- Magnet body of a spring-applied holding brake on a motor shaft. Its coil pulls a flat steel armature off a friction disc.
- Datum: the pole face. The armature stands 0.15 mm from it with the brake closed.
- Coil: a ring 25.1 to 39.4 mm across, 10 mm long. Its two leads leave at the back, between 60 and 85 degrees.
- Six coil springs push the armature away with 149 N together. Each is 4.2 mm outside and 10 mm long with the brake closed.
- Three M3 screws pass through from the back, on a 45.5 mm circle at 45, 165 and 285 degrees.
- A 14 mm shaft turns in the middle. The housing's bore is at least 52.4 mm, with 18 mm of length free behind the datum.
- Dry, warm. 6,000 a year.

The yoke must lead flux round the coil, so it is solid mild steel, turned from bar to 52 mm with a 15 mm bore and zinc-plated. Groove, pockets and holes follow by milling and drilling.

The groove runs from 25 to 39.5 mm, 10.5 mm deep in a body of 14. To balance 149 N the inner pole, about 314 mm², works at 0.92 T. The 3.5 mm floor has 25 x 3.14 x 3.5 = 275 mm² and sees 1.05 T, so the steel isn't saturated.

The springs share the screws' circle, in 4.5 mm pockets between them. The pockets are 9.85 mm deep: the 10 mm spring less the gap. This costs wall, 0.75 mm to the groove and 1 mm to the rim, but leaves the inner pole whole. Two 2 mm holes at 66 and 78 degrees take the leads.

The model, in CadQuery:

```python
"""Brake yoke. z = 0 is its back; the pole face, the brief's datum, is at z = 14."""

import math
import cadquery as cq

EDGE = 0.3
BODY_HOLE = 3.3
BRAKE_D = 52
BRAKE_PCD = 45.5
YOKE_L, YOKE_BORE, YOKE_GROOVE, YOKE_GROOVE_L = 14, 15, (25, 39.5), 10.5
BRAKE_GAP = 0.15
SPRINGS = 6
SPRING_L = 10
SPRING_POCKET = 4.5
BRAKE_SCREW_TURN = 45
BRAKE_LEAD_TURNS = (66, 78)
BRAKE_LEAD_HOLE = 2


def polar(radius, angle):
    return radius * math.cos(math.radians(angle)), radius * math.sin(math.radians(angle))


def circle_of(diameter, count, start=0):
    return [polar(diameter / 2, start + 360 * k / count) for k in range(count)]


BRAKE_SCREWS = circle_of(BRAKE_PCD, 3, BRAKE_SCREW_TURN)
BRAKE_LEADS = [polar(sum(YOKE_GROOVE) / 4, a) for a in BRAKE_LEAD_TURNS]

SPRING_SEATS = circle_of(BRAKE_PCD, SPRINGS, BRAKE_SCREW_TURN + 180 / SPRINGS)
SPRING_POCKET_L = SPRING_L - BRAKE_GAP

yoke = (
    cq.Workplane("XY")
    .circle(BRAKE_D / 2)
    .circle(YOKE_BORE / 2)
    .extrude(YOKE_L)
    .edges("%CIRCLE")
    .chamfer(EDGE)
    .faces(">Z")
    .workplane(origin=(0, 0, 0))
    .circle(YOKE_GROOVE[1] / 2)
    .circle(YOKE_GROOVE[0] / 2)
    .cutBlind(-YOKE_GROOVE_L)
    .pushPoints(SPRING_SEATS)
    .hole(SPRING_POCKET, SPRING_POCKET_L)
    .pushPoints(BRAKE_SCREWS)
    .hole(BODY_HOLE)
    .pushPoints(BRAKE_LEADS)
    .hole(BRAKE_LEAD_HOLE)
)

result = yoke
```
